- Earthed, touchable skin of a 24 kV T-shaped cable connector that may stand in water. It carries under 0.5 mA.
- Datum: bushing axis x and cable axis z cross at 0; the cable comes from below.
- Bushing collar: Ø70, from x = 105.5, at least 11 long.
- Live screen inside: Ø55 round x from -9 to 25, and Ø59 round z from -33 to -130. Keep 8.5 mm for insulation around it.
- The live screen goes in from below. Hot rubber is then injected between the two and needs an entry.
- Cable adapter: conductive flange Ø66, from z = -210 to -202. It must touch this part.
- Rear cap: bore Ø69, covers x = -63.5 to -49.
- Earth lead: M4 ring terminal, Ø9 washers, screw parallel to x at y = -45, z = -172.
- 30,000 a year.

The skin must conduct, stretch and bond to the rubber injected inside it, so it is carbon-filled EPDM, injection moulded over cores.

The walls are 2 mm over most of the body. A leg of Ø81 leaves 9 mm round the live screen, a crossbar of Ø77.5 leaves 9.25, and the neck between them 8.8. The cuff is 4 mm thick. Its bore of 69 grips the collar by 1 mm over 5.5 mm of length.

The foot opens at Ø64. That grips the adapter's flange by 2 mm and still lets the live screen in. The Ø77 core has to come out of the same opening, a stretch of 20%, which EPDM allows.

The rear arm is Ø70, 1 mm over the cap's bore, with a chamfered nose. A button on top has a 6 mm port for the injected rubber. The earth tab, 10.5 mm thick with a 4.3 mm hole, lies in the same plane as the button, so one parting line serves both.

The model, in CadQuery:

```python
"""Outer screen."""

import cadquery as cq

LEG = 210
FRONT, REAR = 111, 66
BAR_D, BAR_END = 77.5, 51
ARM_D = 75.5
CUFF_D, CUFF = 77, 17
STEP = 2
LEG_D, FOOT_D, NECK_IN = 81, 70, 1.25
NECK, TAPER_TOP, FOOT = 44, 65, 23
CROTCH_R, FOOT_R = 4, 2.5
SEAM_W, SEAM_H = 0.8, 0.15
BUTTON_D, BUTTON_T, BUTTON_TOP, STEM_D = 23, 3.5, 45.5, 17
PORT_D = 6  # the insulation is injected through the button
TAB_T, TAB_R, TAB_EDGE, TAB_TOP, TAB_BOTTOM = 10.5, 6.5, 0.8, 62, 29
EARTH_Y, EARTH_Z = -45, 38
SCREEN = 2  # least wall of the outer screen
RECESS_D, RECESS = 64, 8  # the foot takes the adapter's flange, and earths it
CAP_D, CAP_T, CAP_GRIP = 74, 2.5, 1
SEAT_D = CAP_D - 2 * CAP_T + CAP_GRIP
CAP_LEAD, CAP_LEAD_L = 0.9, 1.5  # lead-in on the cap's seat
MOUTH_X = CAP_T - REAR
TUBE_D = 28
PALM_R = 22
CONTACT_X = TUBE_D / 2
CONE_TIP_D, CONE_FOOT_D, CONE_L, COLLAR_D, CONTACT_PROUD = 46, 56, 90, 70, 1.5
CONE_GRIP, COLLAR_GRIP = 1.5, 1
CUFF_BORE = COLLAR_D - COLLAR_GRIP
TIP_X = CONTACT_X + CONTACT_PROUD
SHOULDER_X = TIP_X + CONE_L
CHAMBER_D = 2 * PALM_R
RING_D = 55
THROAT_T = 12.5
THROAT_W = 43.5
THROAT_R = 0.7
THROAT_END = -38
THROAT_X = CONTACT_X - THROAT_T / 2
BORE_TOP, BORE_TOP_D, BORE_FOOT_D = -52, 51, 52.5
EYE_HOLE = 4.3


def outline(points, plane="XZ"):
    """A face through (u, v) points; a third number rounds that corner."""
    sketch = cq.Sketch().face(cq.Wire.makePolygon([cq.Vector(p[0], p[1], 0) for p in points], close=True))
    for u, v, radius in (p for p in points if len(p) == 3):
        sketch = sketch.reset().vertices(cq.selectors.NearestToPointSelector((u, v, 0))).fillet(radius)
    return cq.Workplane(plane).placeSketch(sketch.reset())


def about_x(points):
    """The (x, r) outline turned about the X axis."""
    return outline(points).revolve(360, (0, 0, 0), (1, 0, 0))


def about_z(points):
    """The (r, z) outline turned about the Z axis."""
    return outline(points).revolve(360, (0, 0, 0), (0, 1, 0))


def flattened(rounds, flats, x):
    """A round bar through (z, d) that runs into a flat one through (z, thick, wide, corner) about x."""
    up = cq.Vector(0, 0, 1)
    turns = [quarter + side for quarter in range(0, 450, 90) for side in (-4, 4)][:9]
    bar = cq.Solid.makeLoft([cq.Wire.makeCircle(d / 2, cq.Vector(0, 0, z), up) for z, d in rounds], True)
    # The last round again, with an arc for each side and corner of the flat
    z, d = rounds[-1]
    sections = [cq.Wire.assembleEdges(
        [cq.Edge.makeCircle(d / 2, cq.Vector(0, 0, z), up, a, b) for a, b in zip(turns, turns[1:])])]
    for z, thick, wide, corner in flats:
        flat = cq.Workplane("XY", origin=(x, 0, z)).rect(thick, wide).val()
        sections.append(flat.fillet2D(corner, flat.Vertices()))
    return cq.Workplane(obj=bar).union(cq.Workplane(obj=cq.Solid.makeLoft(sections, True)))


def tee(inside=False):
    """The solid T that the outer screen's outside, or its inside, encloses."""
    seat, bar, leg = (d / 2 - (SCREEN if inside else 0) for d in (SEAT_D, BAR_D, LEG_D))
    rim = CUFF - REAR
    if inside:
        foot = [(0, RECESS - LEG), (RECESS_D / 2, RECESS - LEG), (RECESS_D / 2, FOOT - LEG)]
        arms = [(MOUTH_X, seat), (rim + STEP / 2, seat), (rim + 2.5 * STEP, bar), (BAR_END - 3 * STEP, bar),
                (BAR_END + STEP, CUFF_BORE / 2), (SHOULDER_X, CUFF_BORE / 2), (SHOULDER_X, 0)]
    else:
        foot = [(0, -LEG), (FOOT_D / 2, -LEG, FOOT_R), (FOOT_D / 2, FOOT - LEG)]
        arms = [(MOUTH_X, seat - CAP_LEAD), (MOUTH_X + CAP_LEAD_L, seat), (rim, seat), (rim, CAP_D / 2),
                (rim + 1.5 * STEP, bar), (BAR_END, bar), (BAR_END + STEP, ARM_D / 2),
                (FRONT - CUFF - STEP, ARM_D / 2), (FRONT - CUFF, CUFF_D / 2), (FRONT, CUFF_D / 2, 1), (FRONT, 0)]
    return (
        about_x([(MOUTH_X, 0), *arms])
        .union(about_z([*foot, (leg, TAPER_TOP - LEG), (leg, -NECK), (bar - NECK_IN, 0), (0, 0)]))
        .edges("%BSPLINE")
        .fillet(CROTCH_R)
    )


def bushing_socket():
    tip, foot, collar = (CONE_TIP_D - CONE_GRIP) / 2, (CONE_FOOT_D - CONE_GRIP) / 2, CUFF_BORE / 2
    return about_x([(0, 0), (0, CHAMBER_D / 2), (TIP_X, tip), (SHOULDER_X, foot, 1.5),
                    (SHOULDER_X, collar), (FRONT, collar), (FRONT, 0)])


def cable_bore():
    bore = flattened([(RECESS - LEG, BORE_FOOT_D), (BORE_TOP, BORE_TOP_D)],
                     [(z, THROAT_T, THROAT_W, THROAT_R) for z in (THROAT_END, 0)], THROAT_X)
    return bore.union(cq.Workplane("XY", origin=(0, 0, -LEG)).circle(RECESS_D / 2).extrude(RECESS))


def port():
    return (
        cq.Workplane("XY", origin=(0, 0, BUTTON_TOP))
        .circle(PORT_D / 2)
        .extrude(RING_D / 2 + SCREEN - BUTTON_TOP)
    )


def earth_tab():
    root, nose, hole_z = 2 - FOOT_D / 2, EARTH_Y - TAB_R, EARTH_Z - LEG
    eye = cq.Workplane("YZ", origin=(0, EARTH_Y, hole_z)).circle(EYE_HOLE / 2).extrude(TAB_T / 2, both=True)
    return (
        outline([(root, TAB_TOP - LEG), (-LEG_D / 2 - 1, TAB_TOP - LEG, 1), (nose, hole_z + 2, TAB_R),
                 (nose, hole_z - TAB_R, TAB_R), (root, TAB_BOTTOM - LEG)], "YZ")
        .extrude(TAB_T / 2, both=True)
        .faces("|X")
        .edges()
        .fillet(TAB_EDGE)
        .cut(eye)
    )


def skin():
    """All that lies within the outer screen's outside."""
    stem, under = STEM_D / 2, BUTTON_TOP - BUTTON_T
    # Filling button on a flared stem
    button = about_z([(0, BAR_D / 2 - 3), (stem + 5, BAR_D / 2 - 3), (stem, BAR_D / 2 + 0.5, 2), (stem, under),
                      (BUTTON_D / 2, under, 1.2), (BUTTON_D / 2, BUTTON_TOP, 2), (0, BUTTON_TOP)])
    # Seam over the crossbar and down the leg, where the mould parts
    bar_seam = about_x([(-SEAM_W, BAR_D / 2 - SEAM_H), (0, BAR_D / 2 + SEAM_H), (SEAM_W, BAR_D / 2 - SEAM_H)])
    sections = []
    for z, r in ((0, BAR_D / 2 - NECK_IN), (-NECK, LEG_D / 2), (TAPER_TOP - LEG, LEG_D / 2)):
        ridge = [(SEAM_W, r - SEAM_H), (0, r + SEAM_H), (-SEAM_W, r - SEAM_H)]
        ridge += [(-x, -y) for x, y in ridge]
        sections.append(cq.Wire.makePolygon([cq.Vector(x, y, z) for x, y in ridge], close=True))
    leg_seam = cq.Workplane(obj=cq.Solid.makeLoft(sections, True))
    return tee().union(button).union(earth_tab()).union(bar_seam).union(leg_seam)


screen = skin()
for room in (tee(inside=True), bushing_socket(), cable_bore(), port()):
    screen = screen.cut(room)

result = screen
```
